This is the lower half of a drone's plug-in battery case, 5,000 a year. Datum: the case's underside at its nose; y runs to the tail.

- Case, fixed by a charger: 68.9 x 39.6 mm, with room below only under the last 20 mm. A lid joins permanently at z = 4.87.
- Two stacked pouch cells, 34 x 43 mm, lie from y = 1.65 on a film that needs a flat bed at z = 3.67.
- Under them, a 30 x 18 x 0.8 mm board lies on the floor from y = 5.85, with two 1.8 mm holes at x = ±12.4, y = 8.25. Its socket, 10.8 mm wide, faces out at the nose.
- The case slides nose first along a bay floor that ends at y = 59.8. An opening in it, 12 mm wide and 5 mm long, has its rear edge at y = 56.15; the case must lock there.
- One fingertip releases it with less than 10 N.
- The plastic must put itself out after a flame.

Flame resistance beside lithium cells decides the material: PC-ABS of V0 grade, moulded with a 0.95 mm wall. The flanks lean outward and are about 1 mm thick; measured level, that gives a rim about 1.2 mm wide, to which the lid is welded.

Ribs and five gussets a side end level at z = 3.67 and carry the cells clear of the board. Two pegs locate the board, and a notch in the nose frees its socket.

The latch is a tongue cut from the floor, 11 mm wide and 2.2 mm thick. Its 1.2 mm barb drops in front of the bay's edge with 0.3 mm of play. A 2 mm ridge near the tail, beyond the bay's floor, takes the fingertip. With a rigid root, release needs about 8 N; the thin floor should lower that. Each insertion lifts the barb 1.2 mm, 18.5 mm from the root, and strains the root by 1.5 x 2.2 x 1.2 / 18.5² = 1.2%. Square corners at the ends of the slots beside the tongue could start cracks there, so these slots, 1.1 mm wide, end in full rounds of 0.55 mm radius.

The nose's lower edge is rounded to 1.6 mm, to find the bay; a bevel, 1.5 mm long and 0.7 mm high, takes only about 0.1 mm more off the rounding.

The part in CadQuery (millimetres):

```python
"""Battery tray. The origin is the drone's: the brief's datum, the case's underside at its nose, lies at y = -13.35, z = 20.43. The axes run the same way."""

import math
import cadquery as cq

DRAFT = 0.6
SHUT_OFF = 3  # the lean of the edges along which a mould's halves shut on each other
FLOOR_Z = 20.4  # top of the bay's floor, on which the case slides
BAY_Y = -13.4
LATCH_Y = 42.8
PACK_L, PACK_W, PACK_WALL, PACK_R = 68.9, 39.6, 0.95, 1.6
PACK_Y, PACK_Z = BAY_Y + 0.05, FLOOR_Z + 0.03
PACK_SPLIT_Z, PACK_NARROW = 25.3, 17.3
PACK_RAKE = (1.2, 0)  # the tail's set-back at the bottom and split
PACK_FLANK = 1.25  # the flanks' rim, which is welded, is so many times as wide as the wall is thick
PACK_LEAD_IN = (1.5, 0.7)  # long, high
CELL_Z = 24.6
CELL_FILM = 0.5
CELL_RIBS = ((2.4, 11, 23), (10.25, 11, 30), (7, -12, -8), (11.5, -12, -8))  # under the bed: x, from y, to y
GUSSET_X, GUSSET_YS = 15.4, (-9, 0.5, 10, 19.5, 29)  # they tie the tray's flanks to its floor, and carry the bed's edges
PACK_BOARD_Y = 1.5
PACK_BOARD_Z = PACK_Z + PACK_WALL
PACK_PEGS, PACK_PEG_D = [(-12.4, -6.6), (12.4, -6.6)], 1.8  # on the board
LATCH_ROOT_Y, LATCH_END_Y, TONGUE_W, TONGUE_T = 24, 52, 11, 2.2
LATCH_BARB = 1.2
LATCH_PLAY = 0.3
LATCH_RIDGE = 2
LATCH_GAP = 1.1  # width of the slots beside the tongue
HEADER_W = 10.8


def slope(degrees):
    return math.tan(math.radians(degrees))


def pad(x0, x1, y0, y1, z0, z1, draft=DRAFT):
    """A block that has its sizes at z0 and leans in toward z1."""
    lean = (z1 - z0) * slope(draft)
    return (
        cq.Workplane("XY", origin=((x0 + x1) / 2, (y0 + y1) / 2, z0))
        .rect(x1 - x0, y1 - y0)
        .workplane(offset=z1 - z0)
        .rect(x1 - x0 - 2 * lean, y1 - y0 - 2 * lean)
        .loft(ruled=True)
    )


def across(points, plane="YZ", half=120):
    """A profile run through the product both ways."""
    return cq.Workplane(plane).polyline(points).close().extrude(half, both=True)


def both_sides(shape):
    return shape.mirror("YZ", union=True)


def pack_body(inset=0.0):
    """The case's lower half, from its underside to the split."""
    levels = (PACK_Z + inset, PACK_SPLIT_Z)
    halves = (PACK_NARROW - 0.6 * inset, PACK_W / 2 - PACK_FLANK * inset)
    sections = []
    for z, half, rake in zip(levels, halves, PACK_RAKE):
        front = PACK_Y + 1.3 * inset + abs(z - PACK_SPLIT_Z) * slope(DRAFT)
        rear = PACK_Y + PACK_L - rake - 1.1 * inset
        section = cq.Sketch().rect(2 * half, rear - front).vertices().fillet(2 - inset)
        sections.append(section.moved(cq.Location(cq.Vector(0, (front + rear) / 2, z))))
    return cq.Workplane("XY").placeSketch(*sections).loft(ruled=True)


def latch_slot():
    """The U that frees the latch tongue in the tray's floor; it runs out through the tail, so that a fingertip can follow the tongue.
    Its ends at the tongue's root are full rounds, against cracks."""
    inner, outer = TONGUE_W / 2, TONGUE_W / 2 + LATCH_GAP
    middle, start, tail = (inner + outer) / 2, LATCH_ROOT_Y + LATCH_GAP / 2, PACK_Y + PACK_L + 1
    return (
        cq.Workplane("XY", origin=(0, 0, PACK_Z))
        .moveTo(inner, start)
        .lineTo(inner, LATCH_END_Y)
        .lineTo(-inner, LATCH_END_Y)
        .lineTo(-inner, start)
        .threePointArc((-middle, LATCH_ROOT_Y), (-outer, start))
        .lineTo(-outer, tail)
        .lineTo(outer, tail)
        .lineTo(outer, start)
        .threePointArc((middle, LATCH_ROOT_Y), (inner, start))
        .close()
        .extrude(TONGUE_T + 0.1, both=True)
    )


def socket_notch():
    return pad(-HEADER_W / 2 - 0.15, HEADER_W / 2 + 0.15, PACK_Y - 1, PACK_Y + 2.5, PACK_BOARD_Z, PACK_SPLIT_Z + 2, -SHUT_OFF)


floor, bed, (long, high) = PACK_Z + PACK_WALL, CELL_Z - CELL_FILM, PACK_LEAD_IN

room = pack_body(PACK_WALL).edges("<Z").fillet(PACK_R - PACK_WALL)
tray = pack_body().edges("<Z").fillet(PACK_R).cut(room)
tray = tray.cut(across([(PACK_Y - long, PACK_Z + 2 * high), (PACK_Y + 2 * long, PACK_Z - high), (PACK_Y - long, PACK_Z - high)]))

for x, y0, y1 in CELL_RIBS:
    tray = tray.union(both_sides(pad(x - 0.5, x + 0.5, y0, y1, floor, bed)))
for y in GUSSET_YS:
    gusset = pad(GUSSET_X, PACK_W / 2, y - 0.45, y + 0.45, floor - 0.1, bed).intersect(pack_body(PACK_WALL / 2))
    tray = tray.union(both_sides(gusset))

pegs = (
    cq.Workplane("XY", origin=(0, PACK_BOARD_Y, floor))
    .pushPoints(PACK_PEGS)
    .circle((PACK_PEG_D - 0.1) / 2)
    .extrude(bed - floor, taper=1)
)
tray = tray.union(pegs)

# a tongue along each side locates the lid for welding
rim = PACK_W / 2 - PACK_FLANK * PACK_WALL
weld_tongue = across(
    [
        (rim - 1.3, PACK_SPLIT_Z - 3),
        (rim - 1.25, PACK_SPLIT_Z + 1),
        (rim - 0.25, PACK_SPLIT_Z + 1),
        (rim - 0.05, PACK_SPLIT_Z),
        (rim + 0.2, PACK_SPLIT_Z),
        (rim - 1, PACK_SPLIT_Z - 3),
    ],
    "XZ",
    24,
).translate((0, PACK_Y + PACK_L / 2, 0))
tray = tray.union(both_sides(weld_tongue))

tray = tray.union(pad(-TONGUE_W / 2 - 0.5, TONGUE_W / 2 + 0.5, LATCH_ROOT_Y - 4, LATCH_END_Y + 0.5, floor, PACK_Z + TONGUE_T))
tray = tray.cut(latch_slot()).cut(socket_notch())

catch = LATCH_Y - LATCH_PLAY
barb = across(
    [(catch - 3.8, PACK_Z), (catch - 0.6, PACK_Z - LATCH_BARB), (catch, PACK_Z - LATCH_BARB), (catch, PACK_Z)],
    half=TONGUE_W / 2 - 0.3,
)
# finger ridge
ridge = (
    across(
        [
            (LATCH_END_Y - 2.6, PACK_Z),
            (LATCH_END_Y - 2, PACK_Z - LATCH_RIDGE),
            (LATCH_END_Y - 0.4, PACK_Z - LATCH_RIDGE),
            (LATCH_END_Y, PACK_Z),
        ],
        half=TONGUE_W / 2 - 0.3,
    )
    .edges("|X and <Z")
    .fillet(0.5)
)
tray = tray.union(barb).union(ridge)

result = tray
```
